- Carries a hub motor's stator, rotor bearings and two circuit boards on a fixed steel axle.
- Datum: z = 0 on the axle collar's face, outboard positive.
- Axle: 27.97 mm pilot, 4 mm long; collar 42 mm across. Four M3 screws at 17.5 mm radius, at 45° and every 90°; a 3 mm dowel at 90° on the same radius slips into the collar and sits 7 mm deep in the hub.
- Stator: bore 50 mm, z = 3 to 19, bonded. A 2 mm pin at 26.3 mm radius and 52.5° sets its angle.
- Two bearings, 26 mm outside and 5 mm wide, at z = 10.5 and 17.5. They arrive already pressed on the rotor's shaft or are pressed on it in place, so their outer rings must slide.
- Boards: seat at z = -2, on M3 screws at 27 mm radius, at ±86° and ±124°.
- The rotor's web turns at z = 23.5.
- Peak motor torque 6.4 N m; windings up to 120 °C. 400 a year.

Stator and rotor must share one centre, because the magnets run close to the teeth. The hub is therefore turned from aluminium, which also leads heat to the axle.

The stator sits on a 49.95 mm land against a 60 mm flange. Its bond carries 6.4 N m / 0.025 m = 256 N over 2,500 mm², about 0.1 MPa.

The bearing bores are 26.02 mm, so the outer rings slide in and can be bonded. The 1.9 mm shoulder between them is 0.1 mm narrower than their gap, so only the outboard bearing rests against it.

Hot aluminium grows away from the steel pilot. Four M3 threads and a dowel hole hold the hub's place instead of a press fit.

Four 7 mm bosses, 2 mm high, lift the boards to their seat. The metal between them is milled away, and a 46 mm recess inside them leaves room for the collar. The nose ends at z = 22.5, 1 mm short of the rotor.

The model, in CadQuery:

```python
"""Stator hub, about Z with +Z outboard. The axle collar's face, the brief's z = 0, lies at z = -20 here."""

import math
import cadquery as cq

DOWEL_D = 3
DOWEL_L = 10
PILOT_PLAY = 0.05
JOURNAL_PLAY = 0.01
STATOR_BORE = 50
STATOR_L = 16
STATOR_AT = -17
SLOTS = 24
STATOR_PIN = (2, 6)
STATOR_PIN_R = 26.3
STATOR_PIN_TURN = 7 * 180 / SLOTS
ROTOR_BEARING, ROTOR_BEARING_AT = (17, 26, 5), (-9.5, -2.5)  # 6803
HUB_AT = -20
HUB_FLANGE_D = 60
HUB_NOSE_D = 34
HUB_SEAT = 28
HUB_SHOULDER_BORE = 23.5
HUB_SHOULDER_L = 1.9
HUB_SCREW_R, HUB_SCREW_TURN, HUB_THREAD_DEEP, HUB_PIN_TURN = 17.5, 45, 8, 90  # four M3 and a dowel hold the hub on the axle's collar
BOARD_AT = -22
BOARD_TURN = 105
BOARD_SCREW_R = 27
BOARD_SCREW_TURN = 19
BOARD_BOSS_D = 7
BOARD_SCREW_TURNS = [side * BOARD_TURN + way * BOARD_SCREW_TURN for side in (1, -1) for way in (1, -1)]
AXLE_COLLAR_T = 3


def polar(r, angle):
    return r * math.cos(math.radians(angle)), r * math.sin(math.radians(angle))


def half_section(corners):
    """Half the section of a round piece: corners are (diameter, z), with a chamfer (+) or a radius (-) third."""
    points = [(d / 2, z) for d, z, *_ in corners]
    section = cq.Sketch().polygon(points + points[:1])
    for d, z, edge in (corner for corner in corners if len(corner) == 3):
        section.reset().vertices(cq.selectors.NearestToPointSelector((d / 2, z, 0)))
        section = section.chamfer(edge) if edge > 0 else section.fillet(-edge)
    return section.reset()


def blind_hole(d, depth, tap_drill=None, extra=0.0):
    """The room of a blind hole going up from z = 0, with the drill's point; a thread's pilot runs on by extra."""
    pilot = tap_drill or d
    point = pilot / 2 / math.tan(math.radians(70))
    step = [(d, depth), (pilot, depth), (pilot, depth + extra)] if tap_drill else [(d, depth)]
    corners = [(0, 0), (d, 0), *step, (0, depth + extra + point)]
    return cq.Workplane("XZ").placeSketch(half_section(corners)).revolve(360, (0, 0, 0), (0, 1, 0))


PITCH = {3: 0.5, 4: 0.7, 5: 0.8, 8: 1.25}


def tapped_hole(d, depth):
    return blind_hole(d, depth, d - PITCH[d], 3 * PITCH[d])


HUB_NOSE = ROTOR_BEARING_AT[1] + ROTOR_BEARING[2]
HUB_BORE, HUB_SHOULDER_AT = ROTOR_BEARING[1] + 2 * JOURNAL_PLAY, ROTOR_BEARING_AT[1] - HUB_SHOULDER_L  # the outer rings slide in, and are bonded
HUB_RECESS = 2 * BOARD_SCREW_R - BOARD_BOSS_D - 1
HUB_SECTION = [(HUB_SEAT, HUB_AT, 0.5), (HUB_RECESS, HUB_AT), (HUB_RECESS, BOARD_AT), (HUB_FLANGE_D, BOARD_AT), (HUB_FLANGE_D, STATOR_AT, 0.3),
               (STATOR_BORE - PILOT_PLAY, STATOR_AT), (STATOR_BORE - PILOT_PLAY, STATOR_AT + STATOR_L, 0.7), (HUB_NOSE_D, STATOR_AT + STATOR_L, -1),
               (HUB_NOSE_D, HUB_NOSE, 0.5), (HUB_BORE, HUB_NOSE, 0.4), (HUB_BORE, ROTOR_BEARING_AT[1]), (HUB_SHOULDER_BORE, ROTOR_BEARING_AT[1]),
               (HUB_SHOULDER_BORE, HUB_SHOULDER_AT), (HUB_BORE, HUB_SHOULDER_AT), (HUB_BORE, ROTOR_BEARING_AT[0] - 1, 0.4),
               (HUB_SEAT, ROTOR_BEARING_AT[0] - 1)]
HUB_SCREWS = [polar(HUB_SCREW_R, HUB_SCREW_TURN + 90 * k) for k in range(4)]
HUB_PIN, STATOR_KEY = polar(HUB_SCREW_R, HUB_PIN_TURN), polar(STATOR_PIN_R, STATOR_PIN_TURN)
HUB_PIN_IN = DOWEL_L - AXLE_COLLAR_T
BOARD_SCREWS = [polar(BOARD_SCREW_R, turn) for turn in BOARD_SCREW_TURNS]

screw_hole, pin_hole = tapped_hole(3, HUB_THREAD_DEEP), blind_hole(DOWEL_D, HUB_PIN_IN)

# four bosses carry the boards
around_bosses = (
    cq.Workplane("XY", origin=(0, 0, BOARD_AT))
    .circle(HUB_FLANGE_D)
    .pushPoints(BOARD_SCREWS)
    .circle(BOARD_BOSS_D / 2)
    .extrude(HUB_AT - BOARD_AT)
)
hub = (
    cq.Workplane("XZ")
    .placeSketch(half_section(HUB_SECTION))
    .revolve(360, (0, 0, 0), (0, 1, 0))
    .cut(around_bosses)
    .copyWorkplane(cq.Workplane("XY", origin=(0, 0, HUB_NOSE)))
    .pushPoints(BOARD_SCREWS)
    .hole(3)
    .pushPoints([STATOR_KEY])
    .hole(STATOR_PIN[0])
)
for spot in HUB_SCREWS:
    hub = hub.cut(screw_hole.translate((*spot, HUB_AT)))
hub = hub.cut(pin_hole.translate((*HUB_PIN, HUB_AT)))

result = hub
```
